- Stiffens the corner between an upright post and the floor beam that runs forward from under it, on a carton palletizer.
- Datum: the line where the post's front face meets the beam's top, at the post's centreline.
- Post: steel tube 177.8 mm square, 7.9 mm wall.
- Beam: steel channel, its flat back uppermost, 177.8 mm wide and 9.5 mm thick.
- The post stands on the beam and is welded to it first, with a fillet along the foot of its front face.
- The corner sees up to 2.8 kN m, bending the post forward.
- On the left post a 45 mm cable hole opens in the front face, centred 50 mm to one side and 51 mm above the datum. A 30 mm harness must pass into it.
- One per post, two posts per machine, twelve machines a year.
- Indoors, painted together with the frame.

The post's wall is only 7.9 mm thick and has nothing behind it at the centreline, so a short gusset would press on a small patch of it. This one runs 400 mm up the post, which spreads the push along a long weld, and 100 mm along the beam.

It is one flat piece of 12.7 mm S235 plate, laser-cut and fillet-welded to both members. The front edge rises straight for 270 mm, then slopes back to a 12.7 mm land at the top. The corner cut away there lies far from both welds and would carry little.

On the centreline, the plate's side stays 21 mm from the edge of the cable hole, so the same part fits the left and right posts. Nothing needs bending or drilling.

The inner corner is snipped off by 15 mm along both edges, because the fillet between post and beam already fills that corner. A square corner would ride on an 8 mm fillet and hold the plate 4 mm off both members; the snip clears such a fillet by 7 mm along each edge. That leaves 385 mm of edge to weld to the post and 85 mm to the beam.

The part in CadQuery (millimetres):

```python
"""Post gusset, drawn lying flat: x runs forward from the post's face and y up from the beam's top.
The post's centreline is at z = 6.35, the middle of the plate's thickness."""

import cadquery as cq

T13 = 12.7
GUSSET_H, GUSSET_D, GUSSET_CUT = 400, 100, 130
GUSSET_SNIP = 15  # clears the fillet between post and beam

result = (
    cq.Workplane("XY")
    .polyline([
        (GUSSET_SNIP, 0),
        (GUSSET_D, 0),
        (GUSSET_D, GUSSET_H - GUSSET_CUT),
        (T13, GUSSET_H),
        (0, GUSSET_H),
        (0, GUSSET_SNIP),
    ])
    .close()
    .extrude(T13)
)
```
